A CO2 inflator, 22 mm wide and 25 mm deep, stands on a robot's deck and is gripped between two clamps; this is the left one, with left meaning as seen by someone facing the robot's front. Measure from the middle of the inflator's left side at deck level. An M3 stud stands in the deck 14 mm outward and 32 mm forward. Two M3 clamp screws come through from the right-hand clamp and must be held here: one 15.5 mm behind the middle and 4 mm up, the other 24.5 mm forward and 10 mm up. Each pulls with 250 N. A servo's body begins 6 mm outward, and its mounting tabs reach forward to 22 mm ahead of the middle. A cord tugs the inflator's trigger rearward with up to 52 N. The whole inflator comes off its studs for reloading. One a year is made.

With only 6 mm between inflator and servo, an upright leg and a short foot fit best, and stock aluminium angle already has that shape. I saw 61 mm of it, with a 20 mm foot, a 15 mm upright leg and 4 mm thickness. The leg leaves 2 mm to the servo.

The foot is milled away except for its front 18 mm, which ends 1 mm ahead of the servo's tabs. The inside corner has a 3.5 mm radius.

Both clamp screws thread into the 4 mm leg, so no nuts have to be held in the gap beside the servo. They pull with 500 N together. At a friction of 0.2 on two sides that holds 200 N, against the cord's 52.

As the screws tighten, the clamp springs inward a little. The foot's hole is therefore 3.6 mm on the M3 stud, which keeps side load off the stud and lets the clamp lift off freely.

The part in FreeCAD (millimetres):

```python
"""Left inflator angle."""

import FreeCAD as App
import Part
from FreeCAD import Vector

DECK_T = 5
TOP_Z = 143
TOP_FACE = TOP_Z + DECK_T
INFLATOR_W = 22
ANGLE_FOOT, ANGLE_H, ANGLE_T, ANGLE_FRONT, ANGLE_L, ANGLE_FOOT_L, ANGLE_CORNER = 20, 15, 4, -41, 61, 18, 3.5
ANGLE_SCREW = (25, -32)
ANGLE_HOLE = 3.6  # room round the studs for the angles to spring as they clamp
BOLTS = [(15.5, 152), (-24.5, 158)]  # y and z: one screw behind the inflator and one ahead of it draw the angles against its sides, with 0.15 N m each
hand = -1
hole = 3

y_angle = hand * (ANGLE_FRONT + ANGLE_L / 2) - ANGLE_L / 2
foot = Part.makeBox(ANGLE_FOOT, ANGLE_L, ANGLE_T, Vector(0, y_angle, 0))
wall = Part.makeBox(ANGLE_T, ANGLE_L, ANGLE_H, Vector(0, y_angle, 0))
angle = foot.fuse(wall).removeSplitter()

y_relief = hand * (ANGLE_FRONT + ANGLE_FOOT_L + ANGLE_L / 2) - ANGLE_L / 2
relief = Part.makeBox(2 * ANGLE_FOOT, ANGLE_L, ANGLE_T, Vector(ANGLE_T, y_relief, 0))
relief = relief.makeFillet(ANGLE_CORNER, [e for e in relief.Edges if e.BoundBox.ZLength > ANGLE_T / 2])
angle = angle.cut(relief)

screw = Vector(ANGLE_SCREW[0] - INFLATOR_W / 2, hand * ANGLE_SCREW[1], -1)
angle = angle.cut(Part.makeCylinder(ANGLE_HOLE / 2, ANGLE_T + 2, screw))
for y, z in BOLTS:
    bolt = Vector(-1, hand * y, z - TOP_FACE)
    angle = angle.cut(Part.makeCylinder(hole / 2, ANGLE_T + 2, bolt, Vector(1, 0, 0)))

result = angle.removeSplitter()
Part.show(result)
```
